Part of a delivery robot's wheel: it carries the tyre and is carried by eight spokes. 600 a year. Measures are from the wheel's axis and middle plane.
1. Tyre 256 x 42 mm for a 7 inch rim, with inner tube: bead seat 177.8 mm across, 24 mm over the beads. It is levered on by hand.
2. The tube's valve needs an 8.5 mm hole, midway between two spokes.
3. The spoke tips end at a radius of 79.96 mm. Each is 10 mm wide and 8 mm thick, centred on the middle plane, with an M4 thread 10 mm deep along the spoke.
4. The tyre must run true, and nothing may chafe the tube.
5. 400 N at the tread from kerbs; rain and salt.

Running true matters most, so bead seats and inner bore belong to one turned piece. It is cut from thick-walled 6061 tube, which wastes less than solid bar.

The bore is 160 mm across and clears the spoke tips by 0.04 mm a side, so the tips centre the rim. Its land is 10 mm wide, enough for the 8 mm tips; beyond it the inside slopes away to save weight.

Between the bead seats lies a well 11 mm wide and 4.9 mm deep. One side of the tyre drops into it while the other is levered over the flange.

Eight countersunk M4 screws pass through the well's floor into the spokes. The floor is 4 mm thick, and the heads sink 0.2 mm under it, so tape can cover them and spare the tube. The valve hole lies 22.5 degrees from a spoke.

Sharp edges at the valve hole, the well's shoulders and the flanges could cut the valve's rubber foot, the tube and the tyre. So the valve hole's edges are rounded to 0.5 mm at both ends, and those of shoulders and flanges to 0.8 mm. The hole's mouths are then 9.5 mm wide, which the 10 mm land still holds, and each bead seat keeps 4 mm of its 4.5 mm width.

The model, in CadQuery:

```python
"""Rim."""

import math
import cadquery as cq

RIM_R, RIM_IN_R, BEAD_R, WELL_R, RIM_W, WELL_W = 94, 80, 88.9, 84, 28, 11  # the bead seat of a 7 inch tyre
SPOKES = 8
VALVE_D = 8.5
EDGE_R, VALVE_EDGE_R = 0.8, 0.5  # no sharp edge bears on tyre, tube or valve
VALVE_ANGLE = 180 / SPOKES
SPOKE_SINK = 0.2
SUNK_HEAD = (8.96, 2.48, 2.5)  # ISO 10642 M4: head, height, key
CLEARANCE = {3: 3.4, 4: 4.5, 5: 5.5, 6: 6.6, 8: 9}


def polar(r, angle):
    return r * math.cos(math.radians(angle)), r * math.sin(math.radians(angle))


def mirrored(half):
    return half + [(r, -z) for r, z in half[::-1]]


def rim_inside():
    return mirrored([(BEAD_R - 1, RIM_W / 2), (WELL_R + 1, RIM_W / 2 - 2), (RIM_IN_R, 5)])


def rim_bed():
    """Between the flanges: the two bead seats, and the well that the beads drop into while the tyre is fitted."""
    return mirrored([(RIM_R, RIM_W / 2 - 2), (BEAD_R, RIM_W / 2 - 2), (BEAD_R, WELL_W / 2 + 2), (WELL_R, WELL_W / 2)])


def is_bearing_edge(edge):
    """The flanges' outer edges and the bead seats' edges towards the well."""
    r, z = edge.radius(), abs(edge.Center().z)
    return abs(r - RIM_R) < 0.01 or (abs(r - BEAD_R) < 0.01 and abs(z - WELL_W / 2 - 2) < 0.01)


rim = (
    cq.Workplane("XZ")
    .polyline([(RIM_R, RIM_W / 2), *rim_bed(), (RIM_R, -RIM_W / 2), *rim_inside()[::-1]])
    .close()
    .revolve(360, (0, 0, 0), (0, 1, 0))
    .edges("%CIRCLE")
    .filter(is_bearing_edge)
    .fillet(EDGE_R)
)

# countersunk spoke holes
hole_r, head_r = CLEARANCE[4] / 2, SUNK_HEAD[0] / 2 + SPOKE_SINK
spoke_hole = (
    cq.Workplane("XY")
    .polyline([
        (WELL_R - 6, 0),
        (WELL_R + 1, 0),
        (WELL_R + 1, head_r),
        (WELL_R, head_r),
        (WELL_R - (head_r - hole_r), hole_r),
        (WELL_R - 6, hole_r),
    ])
    .close()
    .revolve(360, (0, 0, 0), (1, 0, 0))
)
for k in range(SPOKES):
    rim = rim.cut(spoke_hole.rotate((0, 0, 0), (0, 0, 1), 360 * k / SPOKES))

valve_hole = (
    cq.Workplane("YZ", origin=(WELL_R, 0, 0))
    .circle(VALVE_D / 2)
    .extrude(6, both=True)
    .rotate((0, 0, 0), (0, 0, 1), VALVE_ANGLE)
)
rim = rim.cut(valve_hole)

halfway = (*polar((RIM_IN_R + WELL_R) / 2, VALVE_ANGLE), 0)  # halfway through the valve hole
rim = (
    rim.faces(cq.selectors.NearestToPointSelector(halfway))
    .edges("not %LINE")
    .fillet(VALVE_EDGE_R)  # both its ends
)

result = rim
```
